- Holds a satellite antenna out beside a drone's body, level with the deck.
- Antenna: 28 g, 36 mm across, with two M3 threads 10 mm either side of its centre, on a line square to the bracket's length.
- Deck: two 3.9 mm tapping screws, 76 and 90 mm from the antenna's centre. The flat of the deck ends about 65 mm from that centre.
- Shocks of 10 g on landing; rain and spray.
- 40,000 a year, half for each side of the aircraft.

Everything lies in one plane, so a flat blank does the job: 5052 sheet, pierced and blanked at one stroke, then tumbled and anodised. It has no left or right hand.

The arm is 20 mm wide and 2.5 mm thick. At 10 g the antenna pulls with 2.7 N, 65 mm beyond the deck. That is 180 N·mm on a section modulus of 21 mm³, or about 9 MPa, far below what the sheet bears.

The end is a disc of 36 mm, the antenna's own size, so its whole base is supported and nothing sticks out. Two deck screws in line, 14 mm apart, stop the bracket from swinging. Corners of 4 mm leave no sharp point at the inner end.

The part in OpenSCAD (millimetres):

```openscad
// Antenna bracket.

$fn = 96;

CLEAR = [[3, 3.4], [4, 4.5], [5, 5.5], [6, 6.6]];  // ISO 273, medium
GNSS_X = 242;
GNSS_SCREWS = [152, 166];
GNSS_T = 2.5;
eps = 0.01;

module span(x0, x1, y0, y1, r = 0) {
    offset(r) offset(delta = -r)
        translate([x0, y0]) square([x1 - x0, y1 - y0]);
}

// A piece of sheet with round holes [d, x, y].
module flat_piece(t, holes = []) {
    difference() {
        linear_extrude(t) children();
        for (h = holes)
            translate([h[1], h[2], -eps]) cylinder(d = h[0], h = t + 2 * eps);
    }
}

module edge() {
    span(GNSS_SCREWS[0] - GNSS_X - 8, 0, -10, 10, 4);
    circle(d = 36);
}

flat_piece(GNSS_T, [
    for (x = GNSS_SCREWS) [lookup(4, CLEAR), x - GNSS_X, 0],
    for (s = [1, -1]) [lookup(3, CLEAR), 0, s * 10]
]) edge();
```
